Close the back of a robot's cage, and keep the cage from racking, with something that comes off between bouts: the battery leaves that way.

Datum: the cage's centre line at floor level, seen in the rear plane. Two steel posts have outer edges at x = ±197. Each has M6 inserts at x = ±187.5, at heights 80 and 330, with heads 1.5 mm proud. The wheel hoops' flat steel feet are screwed to the posts' outer sides and run on to the rear past the panel's edges, at heights 98 to 134 and 276 to 313; they stand 394 mm apart.

A breaker behind the panel must be pressed from outside. Its 22 mm button is at (-72, 321), with a screw head 7.6 mm across at 30 mm to each side. A 14 mm lamp is at (-10, 323). Both sit on rubber mounts and shake. A hot motor lies crosswise at height 229 and is 80 mm in diameter. The bracket at its tail has a flat back 3 mm from the panel, from x = 54 to 140 and from height 197 to 261. A strapped battery's foam pad rests against the panel at height 68.

Stay between heights 20 and 355; above that the roof's tubes are in the way. One is needed.

A flat sheet screwed at its four corners stiffens the frame in its own plane, and four M6 screws are quick to undo. It is laser-cut from 1.52 mm aluminium 5052, 391 mm wide and 328 mm high, from 26 to 354 mm above the floor. No folds are needed.

The hoops' feet stand 394 mm apart, so a panel that reached the posts' outer edges would have no gap at its sides and would jam between them. At 391 mm it has 1.5 mm at each side.

For the motor's heat there are eleven upright slots, 8 × 90 mm at 24 mm pitch, centred at height 218. They open about 78 cm², of which some 62 cm² are clear, as the motor's bracket stands close behind three of them. The strips between the slots still join top and bottom.

The breaker's opening is 84 × 26 mm. It clears the button by 2 mm above and below, and the outer screw heads by 8 mm at each end, so the breaker can move on its mounts. The lamp gets an 18 mm hole for the same reason.

The part in CadQuery (millimetres):

```python
"""Rear panel."""

import cadquery as cq

CAGE = 19.05  # square steel tube of posts and roof
SKIN = 1.52
CLEAR = {3: 3.4, 4: 4.5, 5: 5.5, 6: 6.6, 8: 9, 10: 11}  # clearance holes
BASE_Z = 26  # ground clearance
CAGE_X = 197
POST_X = CAGE_X - CAGE / 2
PANEL_TOP, PANEL_T, PANEL_SCREW_Z = 354, SKIN, (80, 330)  # the rear panel braces the cage up to its roof
PANEL_VENT, PANEL_VENT_PITCH, PANEL_VENT_Z = (8, 90), 24, 218
PANEL_BREAKER, PANEL_LAMP = (84, 26), 18  # openings
PANEL_GAP = 1.5  # at each side, to the hoops' feet
INNER_TOP = 274
MOUNT_H = 15
DECK_Z = INNER_TOP + MOUNT_H
BREAKER_AT = (-72, 32)
LAMP_AT = (-10, 34)
SIDES = (-1, 1)

panel = (
    cq.Workplane("XY", origin=(0, (BASE_Z + PANEL_TOP) / 2, 0))
    .rect(2 * (CAGE_X - PANEL_GAP), PANEL_TOP - BASE_Z)
    .extrude(PANEL_T)
    .edges("|Z")
    .fillet(6)
    # cooling for the motors
    .faces(">Z")
    .workplane(origin=(0, PANEL_VENT_Z, 0))
    .rarray(PANEL_VENT_PITCH, 1, 11, 1)
    .slot2D(PANEL_VENT[1], PANEL_VENT[0], 90)
    .cutThruAll()
    .faces(">Z")
    .workplane(origin=(0, 0, 0))
    .pushPoints([(BREAKER_AT[0], DECK_Z + BREAKER_AT[1])])
    .slot2D(*PANEL_BREAKER)
    .cutThruAll()
    .faces(">Z")
    .workplane(origin=(0, 0, 0))
    .pushPoints([(LAMP_AT[0], DECK_Z + LAMP_AT[1])])
    .hole(PANEL_LAMP)
    .faces(">Z")
    .workplane(origin=(0, 0, 0))
    .pushPoints([(side * POST_X, z) for side in SIDES for z in PANEL_SCREW_Z])
    .hole(CLEAR[6])
)

result = panel
```
